In a four-wheel-drive model buggy, one shaft takes the motor's torque from a spur gear to a bevel pinion at the rear and a drive cup at the front. Positions run forward from the pinion's cross pin.

- Pinion: 5 mm bore, 2 mm pin at 0, toothed end at -6.6.
- Two ball bearings of 5 mm bore, at 2.5 to 6.5 and 7.5 to 11.5.
- Spur gear: 5 mm bore, 2 mm pin at 20.
- Drive cup: 5.05 mm bore with its floor at 137; a 2 mm pin at 133 runs in its slots.
- The shaft must be free to slide 1.5 mm each way in the cup, because the chassis length varies.
- Torque is 0.47 N·m with the motor stalled, all of which may go to one end. Speed is up to 3,400 rpm.
- Yearly need: five.

Every neighbour has a 5 mm bore, so the shaft needs no steps. It is sawn from bright free-cutting steel bar, cross-drilled, and ground where the bearings sit. Turning shoulders on a slender bar 141.5 mm long would add work; the pinned pinion and gear locate the bearings instead.

The three holes are 1.99 mm, so that knurled 2 mm pins grip in them. A hole is the weakest section: 470 N·mm on the 16.2 mm³ of torsion modulus left beside it gives 29 MPa. The pins see about 30 MPa in shear. Neither needs a hardened steel.

The front end stops at 135.5, which leaves 1.5 mm to the cup's floor. The rear end stops 0.6 mm inside the pinion's toothed end, clear of the gear it meshes with. Both ends are chamfered 0.3 mm to enter the bores.

The model, in CadQuery:

```python
"""Centre shaft. It lies along z, which runs forward from midway between the axles; the pinion's cross pin is at z = -76."""

import cadquery as cq

LEAD = 0.3
DRIVE_PIN_HOLE = 1.99
B_AXLE_X = 97
SHAFT_D = 5
SHAFT_X = (-82, 59.5)
SPUR_X = -64
SPUR_PIN_AT = 8
PINION_PIN_AT = 21
INPUT_AT = 40

SHAFT_PINS = (PINION_PIN_AT - B_AXLE_X, SPUR_X + SPUR_PIN_AT, B_AXLE_X - INPUT_AT)

pin_holes = (
    cq.Workplane("YZ")
    .pushPoints([(0, z) for z in SHAFT_PINS])
    .circle(DRIVE_PIN_HOLE / 2)
    .extrude(SHAFT_D, both=True)
)

shaft = (
    cq.Workplane("XY", origin=(0, 0, SHAFT_X[0]))
    .circle(SHAFT_D / 2)
    .extrude(SHAFT_X[1] - SHAFT_X[0])
    .edges("%CIRCLE")
    .chamfer(LEAD)
    .cut(pin_holes)
)

result = shaft
```
